- Closes the servo bay in the underside of a drone's port wing and carries the aileron servo, so that both come out together.
- Datum: centre of the skin opening; x outboard, y aft.
- Opening: 69.7 (x) × 64.5 mm, corners 5 mm, in a 0.9 mm skin with a 0.2 mm bond line behind it. The outside must lie flush with the gently curved wing.
- A frame behind the skin, open over 49.7 × 58.5 mm, takes four 2.2 mm screws at x ±29.85, y ±24.25.
- Servo: case 40.4 × 20 mm, lying on its side. Its ears bear on a plane at x +3.85; four 2.9 mm screws, 49.5 mm apart in y and 10 mm in height.
- Output axle: y -10.2, about 21 mm above the outer skin. Its 32 mm arm hangs out through the cover at x +18.85 and swings ±20°.
- Stall torque 3 N m, so about 94 N at the arm.
- Outdoors, sun and dust; 30 a year.

The servo has to leave with the cover, so plate and servo mount are one piece. Sintered PA12 makes the curved skin and upright lugs together without a tool, which suits 30 a year.

The plate is 69.1 × 63.9 mm, leaving 0.3 mm all round. It is 1.1 mm thick, equal to skin plus bond line, so it lies flush on the frame behind.

Two lugs, 8 mm thick along the screws, stand at the ends of the servo case. Their outboard faces take the ears, and 2.3 mm holes take the tapping screws. The 94 N at the arm tries to rock the lugs on a thin plate. A rib under each lug therefore runs almost the whole width of the bay and spreads that load.

A 14 × 30 mm slot, which notches the forward rib, lets the arm hang through and swing. Four 2.6 mm holes near the corners take the cover screws.

The model, in CadQuery:

```python
"""Port wing servo cover, drawn in its place in the wing: x outboard from the drone's middle, y aft from the trailing edge, z up from the chord plane.
The brief's datum, the centre of the skin opening, is at x 1231.15, y -169.8."""

import math
import cadquery as cq

GLUE = 0.2
FIT = 0.3  # play all round the plate, and between each lug and the servo's case
ROOT_CHORD = 396
TAPER = 0.06
WING_FOIL = (0.14, 0.03, 1.0)  # NACA 3414, and half the trailing edge's thickness
SKIN = 0.9
AILERON_HORN_X = 1250
STANDARD_SERVO = (40.4, 20, 26.7, 54.5, 49.5, 10, 32)
ARM_UP = 13
ARM_T = 4
AILERON_SERVO = (-180, 9)


def block(xs, ys, zs):
    """A pad or pocket between the given limits."""
    size = [max(s) - min(s) for s in (xs, ys, zs)]
    return cq.Workplane("XY", origin=(min(xs), min(ys), min(zs))).box(*size, centered=False)


def slab(centre, size, radius, zs):
    """A pad or pocket with round corners."""
    return (
        cq.Workplane("XY", origin=(*centre, zs[0]))
        .rect(*size)
        .extrude(zs[1] - zs[0])
        .edges("|Z")
        .fillet(radius)
    )


def both(half):
    return -half, half


def corners(width, length):
    return [(x, y) for y in both(length / 2) for x in both(width / 2)]


def chord_at(x):
    return ROOT_CHORD - TAPER * abs(x)


def foil_z(foil, chord, y, side):
    """Height of a four-digit NACA section's upper (1) or lower (-1) face, or of its camber line (0)."""
    thick, camber, edge = foil
    u = max(1 + y / chord, 0)
    mean = camber * (1 - ((u - 0.4) / (0.4 if u < 0.4 else 0.6)) ** 2)
    half = 5 * thick * (0.2969 * u ** 0.5 - 0.126 * u - 0.3516 * u ** 2 + 0.2843 * u ** 3 - 0.1036 * u ** 4)
    return chord * mean + side * (chord * half + edge * u)


def foil_edge(foil, chord, x, side, inset=0.0, to=0.0):
    """One face of the section at x, from the nose back to y = to, moved in by inset."""
    points = [cq.Vector(x, inset - chord, 0)]
    for k in range(1, 21):
        y = (chord + to) * (k / 20) ** 2 - chord
        rise = (foil_z(foil, chord, y + 0.01, side) - foil_z(foil, chord, y - 0.01, side)) / 0.02
        shift = side * inset / math.hypot(1, rise)
        points.append(cq.Vector(x, y + shift * rise * (k < 20), foil_z(foil, chord, y, side) - shift))
    return cq.Edge.makeSpline(points, parameters=list(range(21)))


def foil_wire(foil, chord, x, inset=0.0, to=0.0):
    upper = foil_edge(foil, chord, x, 1, inset, to)
    lower = foil_edge(foil, chord, x, -1, inset, to)
    tail = cq.Edge.makeLine(upper.endPoint(), lower.endPoint())
    return cq.Wire.assembleEdges([upper, tail, lower])


def wing_body(x0, x1, inset=0.0, to=0.0):
    wires = [foil_wire(WING_FOIL, chord_at(x), x, inset, to) for x in (x0, x1)]
    return cq.Workplane(obj=cq.Solid.makeLoft(wires, True))


def under(x, y):
    """The point of the lower skin at x, y."""
    return cq.Vector(x, y, foil_z(WING_FOIL, chord_at(x), y, -1))


length, width, height, span, hole_length, hole_width, arm = STANDARD_SERVO
axle_y, axle_z = AILERON_SERVO
ears_x = AILERON_HORN_X - ARM_T / 2 - ARM_UP
middle = axle_y + (length - width) / 2
bay = (ears_x - height - 2, AILERON_HORN_X + 6), (middle - span / 2 - 2, middle + span / 2 + 2)
centre = tuple(sum(s) / 2 for s in bay)
cover_size = [s[1] - s[0] + more for s, more in zip(bay, (20, 6))]
x0, x1 = bay[0][0] - 20, bay[0][1] + 20

# Flush in the lower skin; the servo is screwed to its two lugs and comes out with it.
cover = slab(centre, [s - 2 * FIT for s in cover_size], 5, (-30, 0))
cover = cover.cut(wing_body(x0, x1, SKIN + GLUE, -20))
for s in (-1, 1):
    ear = middle + s * (length / 2 + FIT), middle + s * (span / 2 + 1)
    cover = cover.union(block((ears_x - 8, ears_x), ear, (-30, axle_z + width / 2 - 0.5)))
    cover = cover.union(block((bay[0][0] + 1, bay[0][1] - 1), ear, (-30, axle_z - width / 2)))  # rib under the lug
cover = cover.intersect(wing_body(x0, x1))
cover = cover.cut(slab((AILERON_HORN_X - 3, axle_y), (ARM_T + 10, arm - 2), 2, (-30, 0)))

ear_holes = (
    cq.Workplane("YZ", origin=(ears_x, middle, axle_z))
    .rarray(hole_length, hole_width, 2, 2)
    .circle(2.3 / 2)
    .extrude(-8)
)
cover = cover.cut(ear_holes)

# The cover's screws, square to the lower skin
for dx, dy in corners(cover_size[0] - 10, cover_size[1] - 16):
    x, y = centre[0] + dx, centre[1] + dy
    at = under(x, y)
    out = (under(x, y + 1) - under(x, y - 1)).cross(under(x + 1, y) - at).normalized()
    cover = cover.cut(cq.Workplane(obj=cq.Solid.makeCylinder(2.6 / 2, 4, at + out, out * -1)))

result = cover
```
